Each lift chain of a hoist ends in an M16 bolt that hangs down through a steel lug. A spring under the lug pushes the bolt down when the chain goes slack, and a switch sees it. While the chain pulls, the spring must not carry the load. Design the piece that carries it instead.

From the lug's underside downward:
- The lug's hole is 17.5 mm.
- The spring surrounds your piece. It is 23.6 mm inside and 58 mm long when free, with a rate of 11 N/mm.
- Below is a 4 mm steel plate with a 17.5 mm hole, then the bolt's nut.

With the chain taut, the spring should press with 250 to 350 N. It must still push after the bolt has dropped 12 mm.

The chain pulls 2.3 kN, or 4.6 kN if its neighbour goes slack, and the pull swings with every load. There are four to a machine and 30 machines a year, in damp air.

The load passes from the nut through the plate into the lug, so a plain tube in compression is all that is needed. Its length fixes how far the spring is squeezed. At 32 mm the spring is 26 mm short of its free length and presses with about 290 N. After the 12 mm drop it still gives about 155 N.

The bore is 16.5 mm, which lets the M16 bolt slide. The outside is 22 mm, leaving the spring 0.8 mm all round, so the sleeve also keeps it straight.

The wall's section is 166 mm², so 4.6 kN gives 28 MPa. The end bears on the plate between its 17.5 mm hole and the 0.5 mm chamfer, about 106 mm², at 43 MPa. C45 takes both easily.

I turn it from bar and part it off square, since the faces carry the load. Zinc plating suits the damp air.

The model, in CadQuery:

```python
"""Anchor sleeve. Carries the chain's pull past the spring."""

import cadquery as cq

SLEEVE = (22, 16.5, 32)

outside, bore, length = SLEEVE

result = (
    cq.Workplane("XY")
    .circle(outside / 2)
    .extrude(length)
    .edges("%CIRCLE")
    .chamfer(0.5)
    .faces(">Z")
    .workplane()
    .hole(bore)
)
```
